The lift arm of a tug is wide at its hinge and narrow at its nose, and this member makes the transition on either side. From the hinge axis and the arm's centreline: the rear rail, 40 mm wide and 20 mm high, ends 107 mm forward at 239 mm out; the nose rail, of the same outer size, starts 391 mm forward at 40 mm out. Both run straight fore and aft. The nose rail is solid; the rear rail is a tube, with an 8 mm vent and drain hole in its underside near the hinge. A cross bar meets the member's inner side 275 mm forward, and a top plate is welded on it from 262 mm forward. Between the deck and that plate there are 21 mm of height. Each side carries 2.1 kN along the arm, with 60 Nm of vertical bending at the rear joint. It lives outdoors; 120 a year.

The two joints are 284 mm apart along the arm and 199 mm across it, so the member runs at 35° and is 347 mm long on its centreline. Each end is sawn at half that angle, 17.5°, so it meets a rail of the same outer size face to face, with no step to fill by weld.

The two cuts are parallel. One part therefore serves the left side as it is drawn and the right side turned over.

The section is 40 × 20 × 2.5 mm tube in S355. Its 20 mm height fits under the top plate with 1 mm left above the deck. Along its axis it carries 2.1 / cos 35° = 2.6 kN, or 10 MPa. The 60 Nm add about 36 MPa. Solid bar would only add weight to the arm.

The tube has no holes: it opens into the rear rail, and vents and drains through the hole there. It is welded in a jig and powder coated with the arm.

The part in build123d (millimetres):

```python
"""Diagonal rail, as it lies on the left side. The origin is the middle of its front joint, at mid-height; x runs along the tube to the rear joint, and z is up."""

import math
from build123d import *

TUBE_W, TUBE_H, TUBE_WALL, TUBE_R = 40, 20, 2.5, 3
ARM_SPLAY = 35
ARM_WIDE, ARM_NARROW = 239, 40  # the rails' centre lines


def sin(a):
    return math.sin(math.radians(a))


def cos(a):
    return math.cos(math.radians(a))


MITRE = ARM_SPLAY / 2
DIAGONAL_L = (ARM_WIDE - ARM_NARROW) / sin(ARM_SPLAY)
DIAGONAL_RAIL = (DIAGONAL_L, -MITRE, -MITRE)


def arm_member(length, start, end, hollow=True):
    w = TUBE_W / 2
    with BuildPart() as member:
        with BuildSketch(Plane.YZ.offset(-TUBE_W)):
            if hollow:
                RectangleRounded(TUBE_W, TUBE_H, TUBE_R)
                RectangleRounded(TUBE_W - 2 * TUBE_WALL, TUBE_H - 2 * TUBE_WALL, TUBE_R - TUBE_WALL, mode=Mode.SUBTRACT)
            else:
                Rectangle(TUBE_W, TUBE_H)
        extrude(amount=length + 2 * TUBE_W)
        split(bisect_by=Plane((0, 0, 0), z_dir=(cos(start), -sin(start), 0)))
        split(bisect_by=Plane((length, 0, 0), z_dir=(-cos(end), sin(end), 0)))
    return member.part


result = arm_member(*DIAGONAL_RAIL)
```
